- Lining between steel tubes and the steel edges that they land on, slide along or are pushed by. Tubes lie across it and must not be scratched.
- Seats: flat steel, 9.5 mm wide at the narrowest, with two M5 threads on the centreline, 87 mm apart.
- Room: 144 mm in length on the ledges, the first thread 28.5 mm from the end. Neighbouring linings stand 8 mm proud of their steel, and this one must be level with them.
- Screws: M5 x 16 countersunk, 11.2 mm heads. No tube may touch a head.
- Load: up to 1.3 kN of tubes, arriving with a knock. Oil and metal dust.
- It wears and is replaced from outside, with a hex key.
- 960 a year.

Polyethylene slides well on steel, shrugs off oil and doesn't mark tube. The strip is the UHMW grade (PE-UHMW), because plain HDPE wears much faster under sliding steel and metal dust. At 960 a year and such a plain shape, routing from 8 mm sheet needs no mould, and the sheet gives the thickness.

It is 143 mm long, 1 mm less than the room, and 20 mm wide, so it overhangs the narrow seats and keeps tubes off their corners. The long edges and ends have a 1.5 mm chamfer on top, because a square edge would be shaved off by tubes sliding over it. The corners have a 3 mm radius.

The countersinks are 12.6 mm across for 11.2 mm heads, which puts the heads 0.7 mm under the face. That is also the wear allowance: when a head comes level, the strip is due. About 4.4 mm of plastic is left under each countersink to hold the strip down.

CAD program (CadQuery, mm):

```python
"""Short strip."""

import cadquery as cq

CLEAR = {4: 4.5, 5: 5.5, 6: 6.6, 8: 9, 10: 11, 12: 13.5}  # ISO 273, medium


def row(first, last, count):
    return [first + (last - first) * k / (count - 1) for k in range(count)]


STRIP_W, STRIP_T, STRIP_END, STRIP_CORNER, STRIP_EDGE, STRIP_SINK = 20, 8, 28, 3, 1.5, 0.7
SUNK_HEAD = {5: 11.2, 6: 13.44}  # ISO 10642
SINK_D = SUNK_HEAD[5] + 2 * STRIP_SINK  # the head lies under the face
SHORT_STRIP = (143, 2)


def strip_holes(strip):
    return row(STRIP_END, strip[0] - STRIP_END, strip[1])


strip = SHORT_STRIP

result = (
    cq.Workplane("XY")
    .box(strip[0], STRIP_W, STRIP_T, centered=(False, True, False))
    .edges("|Z")
    .fillet(STRIP_CORNER)
    .faces(">Z")
    .edges()
    .chamfer(STRIP_EDGE)
    .faces(">Z")
    .workplane(origin=(0, 0, STRIP_T))
    .pushPoints([(x, 0) for x in strip_holes(strip)])
    .cskHole(CLEAR[5], SINK_D, 90)
)
```
